On the outside of a robot's lower arm, a 36 mm conduit with live welding cable is gripped by split rubber jaws, 48 mm outside and 26 mm long. This ring holds the jaws and is itself held by a steel strap 16 mm wide, which curves over it at a radius of 29 mm and clamps it to a flat steel plate of the same width, 29 mm from the conduit's axis. Beyond the plate's edges the arm's surface lies 36 mm from that axis. Each arm has two such plates, and under the lower one hangs a plastic clip for a second conduit. Beyond the plate's lower edge this clip comes up to 34.5 mm from the axis, and from 8 mm past that edge it comes nearer still. The ring must not creep along the conduit when the arm swings and tugs at it, and it lives among spatter and dust. The yearly need is 2,000.

Strap and plate can hold the ring along its axis if it has a groove for them. I make that groove 58 mm across and 16.4 mm wide, which leaves 0.2 mm on each side of the strap. The flanges beside it are 68 mm across and 5.8 mm thick. At a radius of 34 mm they still clear the arm by 2 mm and the clip by 0.5 mm, and they end 6 mm past the plate's edge, before the clip widens.

The bore is 48 mm for the jaws, so 5 mm of wall remains under the groove. The ring is 28 mm long and covers the jaws by 1 mm at each end. Chamfers of 1 mm at bore and rim take off the sharp edges.

Acetal is tough, does not rust and adds insulation round the welding cable. The shape is fully round, so it is turned from bar. At 2,000 a year that avoids a mould, which would need a split to release the groove.

The model, in CadQuery:

```python
"""Guide ring."""

import cadquery as cq

BRIDGE = (92, 16, 4)
GUIDE_D, GUIDE_GROOVE, GUIDE_BORE, GUIDE_L = 68, 58, 48, 28

groove_width = BRIDGE[1] + 2 * 0.2

ring = (
    cq.Workplane("XY", origin=(0, 0, -GUIDE_L / 2))
    .circle(GUIDE_D / 2)
    .circle(GUIDE_BORE / 2)
    .extrude(GUIDE_L)
    .faces("|Z")
    .edges()
    .chamfer(1)
)

groove = (
    cq.Workplane("XY", origin=(0, 0, -groove_width / 2))
    .circle(GUIDE_D / 2 + 1)
    .circle(GUIDE_GROOVE / 2)
    .extrude(groove_width)
)

result = ring.cut(groove)
```
